Two cables leave the electronics of a robot's knee drive through the open tail of a metal guard. Close that opening round them.

- Opening: 34 mm wide and 16 mm high, between the drive's flat back (height 0) and the guard's roof.
- Cables: 8 mm and 7 mm in diameter, 8.25 mm to either side of the middle, both centred 10.7 mm above the drive's back.
- Both cables come with plugs fitted, each 16 × 8.2 mm.
- The guard goes on last, from above.
- Room along the cables: 9.5 mm, from the plugs to the guard's end.
- The cables swing outside with the leg; their pull must not reach the plugs.
- Road splashes and dust.
- 40 needed a year.

A plug will not pass a hole that grips its cable, so each hole has a 0.5 mm slit to the top edge. The grommet opens over the cable. The guard's roof then covers the slits only from above: along the cables they stay open, 0.5 mm wide, and would let in splashes and dust. So I have them filled with silicone just before the guard goes on.

Silicone rubber, bedded in silicone adhesive, which holds poorly on most other rubbers, seals against both metal faces and grips without scuffing the cable. At 40 a year I laser-cut it from 6 mm sheet, which needs no mould and leaves 3.5 mm to the plugs. The outline is 32 × 16 mm, with 1 mm corners. That leaves no squeeze to seal or hold by, and gaps at the opening's sides and square corners; nor does the grommet have a shoulder to stop the cables from drawing it out. So it is glued to the drive's back with silicone adhesive, of the neutral-curing kind that spares the electronics, and its sides and top are coated thickly with the same before the guard goes on. The sides stand 1 mm clear of the guard for this: at the opening's full 34 mm, its walls would wipe the adhesive off on their way down. Some 500 mm² of bond all round hold about 100 N, even at a cautious 0.2 MPa. The adhesive cures inward from the open end by some 2 mm a day, so the leg rests for three days. To free the plugs later, it is cut, and a new grommet fitted. The holes are 0.3 mm under the cables, at 7.7 and 6.7 mm, but friction alone is too weak for the pull: at some 0.1 MPa on 150 mm² the rubber presses the larger cable with about 15 N, which at a friction of 0.3 holds less than 5 N, and the slit lowers that. So each cable is also bound tightly with two turns of 1 mm lacing cord, knotted underneath, against the grommet's inner face, in the 3.5 mm before the plugs. The cord passes the pull to the grommet, and the adhesive passes it on to the drive and the guard. Over the larger hole 1.45 mm of rubber remains, which the roof backs.

The model, in build123d, shows the rubber alone, without silicone and cord:

```python
"""Knee grommet, drawn lying flat: x runs across the opening from its middle, y is the height over the drive's back, and z runs along the cables."""

import math
from dataclasses import dataclass, replace
from functools import cache
from build123d import *

def circle_of(diameter, angles):
    return [Rot(0, 0, angle) * Pos(diameter / 2, 0, 0) for angle in angles]


@dataclass(frozen=True)
class Motor:
    od: float
    stack: float
    length: float  # over both end windings
    gap_d: float
    bore: float
    rim: float
    slots: int
    poles: int
    torque: float
    peak: float
    rpm: int  # at 72 V
    grams: tuple  # stack, windings, rotor


@dataclass(frozen=True)
class Bearing:
    bore: float
    od: float
    width: float
    name: str
    grams: tuple  # outer ring, inner ring


@dataclass(frozen=True)
class Wave:
    """The spring that preloads a rotor's bearings. Fitted, each is stressed to between 850 and 1,050 MPa."""
    bore: float
    od: float
    strip: float
    waves: int
    free: float
    newtons: int


@dataclass(frozen=True)
class BoltCircle:
    m: float
    circle: float
    count: int

    @property
    def places(self):
        return circle_of(self.circle, [(k + 0.5) * 360 / self.count for k in range(self.count)])


@dataclass(frozen=True)
class Pins:
    """Dowels in a housing's front, to lock it to its link or to carry the buffers of its stops."""
    d: float
    length: float
    proud: float
    circle: float
    spread: float  # angle between them
    buffer: float = 0

    angles = property(lambda p: (0, p.spread, -p.spread))


@dataclass(frozen=True)
class SeatDowels:
    """Two dowels through a shield, which lock the housing to the link that carries it."""
    d: float
    length: float
    proud: float
    angle: float


@dataclass(frozen=True)
class Jacket:
    """A sleeve that closes a ring channel round the stator, with two ports."""
    name: str
    step: float  # where the housing widens behind its nose
    bores: tuple  # the front one is smaller, so that the ports pass its O-ring without touching it
    o_rings: tuple  # bore and z of each
    channel: tuple  # diameter, from, to
    port_z: float
    port_angle: float

    od = property(lambda j: j.bores[1] + 4)
    band = property(lambda j: j.bores[1] + 11)
    ports = property(lambda j: [Rot(0, 0, angle) * sideways(j.band / 2 - 0.5, 0, j.port_z) for angle in (0, j.port_angle)])


@dataclass(frozen=True)
class Gears:
    """Two planetary stages in one ring gear. Each pair gives the output stage first."""
    name: str
    module: float
    ring: int
    suns: tuple
    planets: tuple
    faces: tuple
    grams: tuple  # ring, carriers, sun

    pitch_d = property(lambda g: g.module * g.ring)
    sun_d = property(lambda g: [g.module * teeth for teeth in g.suns])
    ratio = property(lambda g: math.prod(1 + g.ring / teeth for teeth in g.suns))


@dataclass(frozen=True)
class Plug:
    """Two power contacts and a CAN pair in one keyed body. The cable leaves its hood straight or at the side."""
    name: str
    width: float
    thickness: float
    hood: float  # what stands out of the socket
    nose: float
    pitch: float  # of the power contacts
    pole_d: float  # their holes in the board


@dataclass(frozen=True)
class Socket:
    """For one plug, or for two side by side, so that supply and CAN loop on to the next drive. Lying, its mouth looks along x."""
    name: str
    plug: Plug
    length: float
    height: float
    halves: tuple = (1, -1)
    upright: bool = False

    pitch = property(lambda s: (s.plug.thickness if s.upright else s.plug.width) + 0.5)
    width = property(lambda s: s.pitch * len(s.halves))
    mouth_z = property(lambda s: s.height if s.upright else s.height - s.plug.thickness / 2)

    def mouth(self, half):
        y = half * self.pitch / 2
        return Pos(0, y, self.mouth_z) if self.upright else sideways(self.length / 2, y, self.mouth_z)

    def pins(self, half):
        """Plus, minus, CAN high and CAN low."""
        y, step, end = half * self.pitch / 2, self.plug.pitch, self.length / 2 - 3
        if self.upright:
            return [(end, y), (end - step, y), (-end, y + 1), (-end, y - 1)]
        return [(-end, y + step / 2), (-end, y - step / 2), (2, y + 1), (2, y - 1)]

    @property
    def poles(self):
        return [pin for half in self.halves for pin in self.pins(half)[:2]]


@dataclass(frozen=True)
class Driver:
    name: str
    d: float
    screws: BoltCircle
    socket: Socket
    socket_r: float
    lead_r: float  # where the motor's leads come through the shield
    lead_step: float
    lead_d: float

    @property
    def leads(self):
        """The three phases, then the twin lead of the thermistor in the winding."""
        return circle_of(2 * self.lead_r, [LEAD_ANGLE + k * self.lead_step for k in (-1, 0, 1, 2)])

    @property
    def bushes(self):
        """Set a little outward, toward the windings that the leads come from."""
        return [lead * Pos(0.35 * self.lead_d, 0, 0) for lead in self.leads]


@dataclass(frozen=True)
class Drive:
    name: str
    od: float
    nose: float  # diameter of the front, round bearing and gears
    motor: Motor
    main: Bearing
    seal: tuple  # bore, outside, width
    gears: Gears
    rotor_bearing: Bearing
    wave: Wave
    ring_od: float
    ring_screws: BoltCircle  # from the front, into the ring gear's rim
    ring_screw_l: float
    ring_dowels: tuple  # diameter, length, angles
    shank: float  # of the input sun
    key_l: float  # of its seat in the rotor's hub
    pilot: float
    output: BoltCircle
    output_screw: tuple  # length, and what it grips of the link
    output_dowels: tuple  # at every how many places, length, and what stands in the link
    pins: Pins
    rear: BoltCircle
    shield: float
    driver: Driver
    front: BoltCircle | None = None  # without it, the drive is mounted through its shield
    seat_dowels: SeatDowels | None = None
    jacket: Jacket | None = None
    grip_angle: float = 0  # of a cable grip's own two screws, to each side of the socket

    flat = False
    dowel_places = property(lambda d: d.output.places[::d.output_dowels[0]])
    screw_places = property(lambda d: [p for k, p in enumerate(d.output.places) if k % d.output_dowels[0]])
    bearing_z = property(lambda d: d.seal[2] + 2)
    carrier_z = property(lambda d: d.bearing_z + JOURNAL)
    ring_z = property(lambda d: d.bearing_z + d.main.width)
    ring_head_z = property(lambda d: PROUD + d.ring_screws.m + 0.5)
    rim_end = property(lambda d: d.ring_z + 2 * d.ring_screws.m - 0.5)
    input_z = property(lambda d: d.ring_z + CARRIER_LIP + d.gears.faces[0] + 2.2)
    ring_end = property(lambda d: d.ring_z + sum(d.gears.faces) + 7)
    winding_z = property(lambda d: d.ring_end + 1)
    stack_z = property(lambda d: d.winding_z + (d.motor.length - d.motor.stack) / 2)
    winding_end = property(lambda d: d.winding_z + d.motor.length)
    spring_z = property(lambda d: d.winding_end - WAVE_T)
    web = property(lambda d: [(d.winding_z + d.spring_z + k * d.key_l) / 2 for k in (-1, 1)])
    housing_end = property(lambda d: d.winding_end + 1 + SPIGOT)
    collar_z = property(lambda d: d.housing_end - 3 * d.rear.m - 3)
    length = property(lambda d: d.housing_end + d.shield)
    floor_z = property(lambda d: d.length - SPIGOT)
    board_z = property(lambda d: d.floor_z + PAD_T)
    socket_seat = property(lambda d: Pos(d.driver.socket_r, 0, d.board_z + BOARD_T))
    plug_z = property(lambda d: d.board_z + BOARD_T + d.driver.socket.mouth_z)
    cap_d = property(lambda d: d.driver.d + 4)
    grip_places = property(lambda d: circle_of(d.rear.circle, (-d.grip_angle, d.grip_angle)))


@dataclass(frozen=True)
class FlatDrive(Drive):
    """Its motor lies round the gears, on a cup. The rotor runs in one bearing in the ring gear's back wall and one in the shield."""
    flat = True
    winding_z = property(lambda d: d.rim_end - 1)
    sun_bearing_z = property(lambda d: d.ring_end - 1)
    spring_z = property(lambda d: d.sun_bearing_z + SUN_BEARING.width + SHIM[2] + d.key_l)
    web = property(lambda d: [d.spring_z - d.key_l, d.spring_z])
    floor_z = property(lambda d: d.spring_z + STEEL_GAP)


PROUD = 1
JOURNAL = 3
SPIGOT = 1.5
CARRIER_LIP = 2.4
PAD_T = 4
BOARD_T = 1.6
LEAD_ANGLE = 240
STEEL_GAP = 3
WAVE_T = 1  # a wave spring's fitted height
LEG_DOWELS = SeatDowels(4, 16, 4.5, 45)
LEG_PLUG = Plug("Leg plug", 16, 8.2, 13, 7.5, 7.2, 2.7)  # body and contacts of the XT60
TWIN_SOCKET = Socket("Leg bus socket", LEG_PLUG, 16, 9.2)
SINGLE_SOCKET = replace(TWIN_SOCKET, name="Single bus socket", halves=(0,))
PLUG_WAY = 35
LEG_DRIVER = Driver("Leg", 80, BoltCircle(2.5, 70, 3), TWIN_SOCKET, 28, 36.8, 10, 2)
ANKLE_DRIVER = Driver("Ankle", 64, BoltCircle(2.5, 56, 3), SINGLE_SOCKET, 19, 28.8, 12, 1.5)
HIP_JACKET = Jacket("Water jacket", 36, (122.5, 125), ((120, 40), (122, 67.5)), (120, 43, 64), 53, 120)
KNEE_JACKET = Jacket("Knee water jacket", 21, (146.5, 148.5), ((144, 24.5), (146, 42.3)), (144, 27, 39.5), 33.5, 90)
LARGE = Drive("Large", 132, 120, Motor(115, 25, 38, 87, 72, 2.8, 24, 28, 4.3, 12, 5200, (549, 370, 367)),
              Bearing(70, 100, 13, "crossed roller bearing 70 x 100 x 13, one-piece rings, 27.7 kN", (200, 150)), (80, 90, 5),
              Gears("Large", 0.9, 105, (27, 21), (4, 3), (12, 6), (330, 480, 30)), Bearing(50, 65, 7, "thin ball bearing 50 x 65 x 7, shielded", (27, 24)),
              Wave(50.2, 56, 0.5, 5, 1.9, 130), ring_od=114, ring_screws=BoltCircle(4, 107, 6), ring_screw_l=20, ring_dowels=(4, 26, (60, 180, 300)), shank=12, key_l=16, pilot=40,
              output=BoltCircle(6, 54, 8), output_screw=(25, 6), output_dowels=(4, 24, 6), pins=Pins(6, 22, 6, 109, 125, 10),
              rear=BoltCircle(4, 123.5, 8), shield=4.5, driver=LEG_DRIVER, front=BoltCircle(4, 110, 8), seat_dowels=LEG_DOWELS, jacket=HIP_JACKET)
ANKLE = Drive("Ankle", 82, 72, Motor(70, 18, 28, 51, 40, 2, 18, 20, 1.25, 3.5, 5400, (161, 110, 117)),
              Bearing(30, 55, 10, "crossed roller bearing 30 x 55 x 10, one-piece rings, 8.36 kN", (71, 49)), (38, 48, 4),
              Gears("Ankle", 0.6, 90, (22, 12), (4, 3), (14, 6), (135, 140, 8)), Bearing(20, 32, 7, "thin ball bearing 20 x 32 x 7, shielded", (11, 7)),
              Wave(20.2, 24.8, 0.3, 3, 1.8, 37), ring_od=68, ring_screws=BoltCircle(3, 61, 6), ring_screw_l=16, ring_dowels=(3, 20, (60, 180, 300)), shank=12, key_l=12, pilot=11,
              output=BoltCircle(4, 22, 8), output_screw=(20, 4), output_dowels=(2, 24, 8), pins=Pins(5, 16, 5, 64, 120),
              rear=BoltCircle(3, 76, 4), shield=3, driver=ANKLE_DRIVER, front=BoltCircle(4, 64, 4), grip_angle=22)
KNEE = FlatDrive("Knee", 153, LARGE.nose, Motor(140, 18, 28, 118, 108, 2.5, 36, 32, 4.3, 12, 5200, (397, 265, 253)),
                 LARGE.main, LARGE.seal, replace(LARGE.gears, name="Knee", suns=(27, 15)), ANKLE.rotor_bearing, Wave(26.4, 31.6, 0.4, 3, 1.9, 50),
                 ring_od=LARGE.ring_od, ring_screws=LARGE.ring_screws, ring_screw_l=LARGE.ring_screw_l, ring_dowels=LARGE.ring_dowels, shank=LARGE.shank, key_l=12.5, pilot=LARGE.pilot,
                 output=LARGE.output, output_screw=LARGE.output_screw, output_dowels=LARGE.output_dowels, pins=LARGE.pins,
                 rear=BoltCircle(3, 146.5, 8), shield=3, driver=LARGE.driver, front=LARGE.front, jacket=KNEE_JACKET)
SUN_BEARING, SHIM = Bearing(12, 24, 6, "ball bearing 12 x 24 x 6, sealed", (7, 4)), (12.1, 16, 0.5)
GUARD_ROOM = 16
FEED = 8
LINK = 7
PINCH = 0.3
GROMMET_T = 6


def frame(origin, z, x):
    return Location(Plane(origin=origin, x_dir=x, z_dir=z))


def belt(wheels):
    """An outline that runs anticlockwise round wheels (x, y, radius): a negative radius is a hollow, 0 a corner."""
    lines = []
    for (xa, ya, ra), (xb, yb, rb) in zip(wheels, wheels[1:] + wheels[:1]):
        way = math.atan2(yb - ya, xb - xa) - math.asin((rb - ra) / math.hypot(xb - xa, yb - ya))
        out = Vector(math.sin(way), -math.cos(way))
        lines.append(Edge.make_line(Vector(xa, ya) + out * ra, Vector(xb, yb) + out * rb))
    arcs = [Edge.make_tangent_arc(a @ 1, a % 1, b @ 0) for a, b in zip(lines, lines[1:] + lines[:1]) if (a @ 1 - b @ 0).length > 1e-4]
    return Face(Wire(lines + arcs))


def sink(diameter, depth, start=0):
    """A round hole down from the current places."""
    with Locations((0, 0, -start)):
        Cylinder(diameter / 2, depth, align=(Align.CENTER, Align.CENTER, Align.MAX), mode=Mode.SUBTRACT)


def block(x, y, z, mode=Mode.ADD):
    """A box between the limits x, y and z."""
    with Locations((sum(x) / 2, sum(y) / 2, sum(z) / 2)):
        Box(abs(x[1] - x[0]), abs(y[1] - y[0]), abs(z[1] - z[0]), mode=mode)


def rounded(width, height, radius):
    x, y = width / 2 - radius, height / 2 - radius
    return belt([(x, -y, radius), (x, y, radius), (-x, y, radius), (-x, -y, radius)])


def sideways(x, y=0, z=0, way=1):
    """A place on a face that looks toward +x (way 1) or -x."""
    return frame((x, y, z), (way, 0, 0), (0, way, 0))


def grommet(outline, holes):
    """holes: x, y, cable. Slit from each to the edge, so that it goes over a cable that has its plugs."""
    with BuildPart() as part:
        extrude(outline, GROMMET_T)
        for x, y, cable in holes:
            with Locations((x, y, GROMMET_T)):
                sink(cable - PINCH, GROMMET_T)
                block((-0.25, 0.25), (0, 40), (-GROMMET_T, 0), Mode.SUBTRACT)
    return part.part


@cache
def make_knee_grommet():
    """1 mm clear of the guard at each side, for the silicone adhesive that holds and seals it. The same fills the slits."""
    x, y = TWIN_SOCKET.pitch / 2, KNEE.plug_z - KNEE.floor_z
    return grommet(Pos(0, GUARD_ROOM / 2) * rounded(PLUG_WAY - 3, GUARD_ROOM, 1), [(x, y, FEED), (-x, y, LINK)])


def way_of(place, x=0, y=0, z=1):
    return [round(v, 6) for v in (place * Pos(x, y, z)).position - place.position]


def end(body, place, way=(0, 0, 1)):
    return [(body, place.position, Vector(way_of(place, *way)))]


result = make_knee_grommet()
```
